The camera in our robot's head tilts in a cradle. Datum: the tilt axis at mid-width; x is sideways, y backward, z up.

The camera is 110 mm wide and weighs 850 g. Its flat underside is at z = -34, from y = -65 to 61, with its middle of mass near y = -10. Two M3 screws come down through its foot at x = ±30, y = 53.

Fixed supports stand at x = ±73. On the -x side the motor's hub, with M3 threads on a 19 mm circle, turns the cradle from inside it. On the +x side an M6 shoulder screw is the pivot; its shoulder ends at x = 70.

Below are four M5 screws on a 64 mm circle round y = 10. They must go in and be tightened with the cradle in place and level. It tilts from 20 degrees down to 30 up. Dry; 60 a year.

A tray with two ears carries the camera from below and leaves its front and top free. I cut it from 3 mm 5052 aluminium and fold it twice, with 4 mm inner radii.

It is 140 mm wide outside, which leaves 3 mm to each support, and 134 inside for the 110 mm camera. The tray's upper face is at z = -34. It runs from y = -22 to 64: the front edge lies ahead of the camera's middle of mass, so the weight rests on the tray and the two rear screws hold it in place. They go into M3 threads in the sheet.

The ears narrow toward the axis and end 14 mm above it. Both have a 6.3 mm hole there, for the motor's shaft and the M6 thread; the -x ear adds three 3.4 mm holes for the hub.

Four 11 mm holes in the tray stand over the M5 screws, whose 8.5 mm heads pass through them.

CAD program (build123d, mm):

```python
"""Cradle."""

import math
from functools import cache
from build123d import *

SIDES = (1, -1)
CLEAR = {2.2: 2.6, 2.9: 3.4, 3: 3.4, 3.5: 4, 4: 4.5, 5: 5.5, 6: 6.6, 8: 9, 10: 11}  # clearance holes
BEND_R = {3: 4, 5: 6, 8: 15}  # inner radius of folds, by thickness
HEAD_PCD = 64
SHEET = 3
TILT_AT = (-10, 1425)
CRADLE_HALF = 70
CRADLE_DROP = 34
TILT_HUB = (25.4, 9.2, 19)
CAMERA_SCREWS = ((30, 53), (-30, 53))


def sin(a):
    return math.sin(math.radians(a))


def cos(a):
    return math.cos(math.radians(a))


def circle(across, count, start=0):
    return [(across / 2 * cos(start + 360 * k / count), across / 2 * sin(start + 360 * k / count)) for k in range(count)]


def drill(places, d, depth=24):
    """Holes in the part that is being built, along each place's z and reaching as far in as out."""
    with Locations(*places):
        Cylinder(d / 2, depth, mode=Mode.SUBTRACT)


def folded(points, thick, plane=Plane.XZ):
    """The section of a folded sheet from the corners of its middle line."""
    with BuildSketch(plane) as section:
        with BuildLine():
            FilletPolyline(*points, radius=BEND_R[thick] + thick / 2)
        trace(line_width=thick)
    return section.sketch


def outline(points, radius):
    """A flat outline with rounded corners; a corner may give a radius of its own."""
    with BuildSketch() as sketch:
        Polygon(*(p[:2] for p in points), align=None)
        for p in points:
            if r := (p[2] if len(p) > 2 else radius):
                fillet(sketch.vertices().sort_by_distance((*p[:2], 0))[0], r)
    return sketch.sketch


def both_sides(half):
    """A whole outline from the corners on its +x side."""
    return [*half, *((-p[0], *p[1:]) for p in half[::-1])]


ACROSS = Rot(0, 90, 0)


@cache
def make_cradle():
    """About the tilt axis: one ear is screwed to the motor's hub, the other carries the pivot pin."""
    t = SHEET
    with BuildPart() as cradle:
        extrude(folded(both_sides([(CRADLE_HALF - t / 2, 14), (CRADLE_HALF - t / 2, -CRADLE_DROP - t / 2)]), t), 70, both=True)
        ear = outline([(-22, -60, 0), (64, -60, 0), (64, 8 - CRADLE_DROP, 4), (8, 14, 10), (-14, 14, 10), (-22, 8 - CRADLE_DROP, 4)], 0)
        extrude(Plane.YZ * ear, CRADLE_HALF, both=True, mode=Mode.INTERSECT)
        drill([Pos(s * CRADLE_HALF, 0, 0) * ACROSS for s in SIDES], 6.3)
        drill([Pos(-CRADLE_HALF, y, z) * ACROSS for y, z in circle(TILT_HUB[2], 3)], CLEAR[3])
        drill([(x, y, -CRADLE_DROP) for x, y in CAMERA_SCREWS], 3)
        drill([(x, y - TILT_AT[0], -CRADLE_DROP) for x, y in circle(HEAD_PCD, 4, 45)], 11)  # ways for the driver
    return cradle.part


result = make_cradle()
```
